Two fixed proximity sensors must know when a lift deck reaches either end of its 100 mm stroke. The target hangs from the deck and moves up and down past them. Distances are down from the deck's underside.

- Deck: M8 thread, 16 mm deep, reachable only from below.
- Sensors: inductive, M8, 2 mm range, looking sideways at the target with their faces 8.8 mm from its axis.
- Upper sensor: its axis is 18 mm down with the deck at the bottom and 118 mm at the top.
- Lower sensor: 35 mm and 135 mm.
- Slots let the upper sensor be set up to 2 mm higher and the lower one up to 2 mm lower, so that they trip earlier.

Both must see metal throughout the stroke, so that a broken wire reads as a limit. The upper one must lose it 1 mm beyond the bottom, the lower one 1 mm beyond the top. The deck can overrun the bottom by 5 mm and the top by 3 mm.

The target passes a 20 mm hole and may be 180 mm long. Indoor dust. We build 300 a year.

A round rod looks the same to the sensors at whatever angle its thread stops, so it needs no aligning. It is turned from 11SMnPb30 and blackened.

The rod is 16 mm across, which leaves 0.8 mm to the sensor faces and 2 mm in the hole.

One millimetre beyond the bottom, the upper sensor is 17 mm below the deck. There the rod steps in to an 11 mm neck, 3.3 mm from the face and out of range. The neck runs from 6 to 17 mm, so the sensor stays off through the 5 mm overrun. The full diameter ends at 136 mm, level with the lower sensor's axis 1 mm beyond the top.

Below that an 8 mm hexagon, 8 mm long, takes a socket from below. It is thin enough to stay out of the sensor's range. The M8 stud is part of the rod, 14 mm long, with a relief so that the shoulder seats flat.

The rod's edges pass the sensors' axes 1 mm beyond the stroke, but at 0.8 mm a sensor still sees an edge that is a little past its axis. So each sensor must be moved along its slot until it trips at 1 mm. The lower one needs this most: unset, it has the rod's end only 2 mm past its axis when the deck meets its top stop, and may not trip at all.

The slots may be too short for this. With a sensor at the far end of its slot, the edge is still only 2 mm past its axis at 1 mm beyond the stroke. That must be tried with the sensors we buy. If one still sees the rod there, its edge must move by what is lacking: the neck must run further down for the upper sensor, and the full diameter must end higher for the lower one.

The part in FreeCAD (millimetres):

```python
"""Flag rod. It hangs from the deck, here called the housing; z = 0 is its shoulder, on the deck's underside, and z points up."""

import math

import FreeCAD as App
import Part
from FreeCAD import Vector

STROKE, LIFT_DOWN = 100, 31
LIFT_UP = STROKE - LIFT_DOWN
EDGE, LEAD_IN = 0.5, 1  # chamfers on the rod's edges and at the stud's tip
HOUSING_Z = 183  # its underside, when it is LIFT_DOWN above the bottom of the stroke; the sensors' heights have the same zero
TOP_SENSOR_Z, HOME_SENSOR_Z = 117, 134  # the one loses the rod's end at the top, the other meets its neck at the bottom
TRIP_BEYOND = 1
ROD_D = 16
ROD_COLLAR = 6
ROD_NECK_D = 11
ROD_THREAD = 8
ROD_STUD = 14
ROD_RELIEF_D = 6.4
ROD_RELIEF_W = 2.5
ROD_HEX, ROD_HEX_L = 8, 8  # for a socket from below
ROD_NECK_END = HOUSING_Z - LIFT_DOWN - TRIP_BEYOND - HOME_SENSOR_Z  # measured down from the housing
ROD_L = HOUSING_Z + LIFT_UP + TRIP_BEYOND - TOP_SENSOR_Z


def half_section(*points):
    """The section of a round piece, as (radius, height) points."""
    corners = [Vector(r, 0, z) for r, z in points]
    return Part.Face(Part.makePolygon(corners + corners[:1]))


rod, neck, stud, relief = ROD_D / 2, ROD_NECK_D / 2, ROD_THREAD / 2, ROD_RELIEF_D / 2
flag = half_section(
    (0, ROD_STUD), (stud - LEAD_IN, ROD_STUD), (stud, ROD_STUD - LEAD_IN), (stud, ROD_RELIEF_W), (relief, ROD_RELIEF_W), (relief, 0),
    (rod - EDGE, 0), (rod, -EDGE), (rod, -ROD_COLLAR), (neck, -ROD_COLLAR), (neck, -ROD_NECK_END), (rod, -ROD_NECK_END),
    (rod, EDGE - ROD_L), (rod - EDGE, -ROD_L), (0, -ROD_L)).revolve(Vector(0, 0, 0), Vector(0, 0, 1), 360)

hex_r = ROD_HEX / 2 / math.cos(math.radians(30))  # to a corner
corners = [Vector(hex_r * math.cos(math.radians(a)), hex_r * math.sin(math.radians(a)), -ROD_L) for a in range(0, 360, 60)]
hexagon = Part.Face(Part.makePolygon(corners + corners[:1]))
flag = flag.fuse(hexagon.extrude(Vector(0, 0, -ROD_HEX_L))).removeSplitter()

result = flag
Part.show(result)
```
